The driven axle of a toy buggy stays in its gearbox for life, while children push wheels on and off its ends.

- Datum: middle of the axle. The kit's shafts are 4 mm round.
- An acetal output gear is pressed on once. Its bore is 3.96 mm from 4.3 to 7.3 mm, and opens to 4.19 mm beyond that, up to its end at 9.5 mm. The shaft enters from that end.
- The gear must not slip at 0.13 N m.
- Soft bushes with 3.8 mm bores grip the axle from 15.7 to 28.1 mm on both sides.
- The wheels' hubs end at 35.4 mm and their tyres at 40.1 mm. The axle must pass through the hubs but not stand out beyond the tyres.
- Indoor use, touched by hands.
- 50,000 a year.

An interference of 0.04 mm in plastic relaxes with time, so the gear needs a positive grip. A straight knurl of 24 ridges, 0.075 mm high, is rolled into the shaft from 4.3 to 7.3 mm, exactly where the gear's bore is tight. Its crest of 4.15 mm passes the 4.19 mm opening freely.

At 0.13 N m the ridges carry 0.13 / 0.002 = 65 N. Shared over 24 x 3 x 0.075 mm², that presses on the acetal with 12 MPa.

The rest stays plain and round, so the wheels' bushes grip it at any angle. The length is 80 mm, which ends 0.1 mm inside each tyre's face.

C10C wire of the finished diameter needs no turning: it is cut off, one blow points both ends with 0.4 mm chamfers, and flat dies roll the knurl. Nickel keeps off rust from hands.

CAD program (CadQuery, mm):

```python
"""Knurled shaft. The front axle, which stays in the gearmotor."""

import math
import cadquery as cq

SHAFT_D, SHAFT_L, SHAFT_CHAMFER = 4, 80, 0.4
KNURL_H = 0.075
KNURL_RIBS = 6
AXLE_KNURL_Z = (4.3, 7.3)


def polar(r, radians):
    return r * math.cos(radians), r * math.sin(radians)


def knurl(d, z0, z1):
    """A straight knurl, rolled into a shaft of that diameter."""
    ribs = round(KNURL_RIBS * d)
    points = [polar(d / 2 + (KNURL_H if k % 2 else -KNURL_H), k * math.pi / ribs) for k in range(2 * ribs)]
    return cq.Workplane("XY", origin=(0, 0, z0)).polyline(points).close().extrude(z1 - z0)


def make_shaft():
    return (
        cq.Workplane("XY")
        .circle(SHAFT_D / 2)
        .extrude(SHAFT_L / 2, both=True)
        .faces("<Z or >Z")
        .edges()
        .chamfer(SHAFT_CHAMFER)
    )


result = make_shaft().union(knurl(SHAFT_D, *AXLE_KNURL_Z))
```
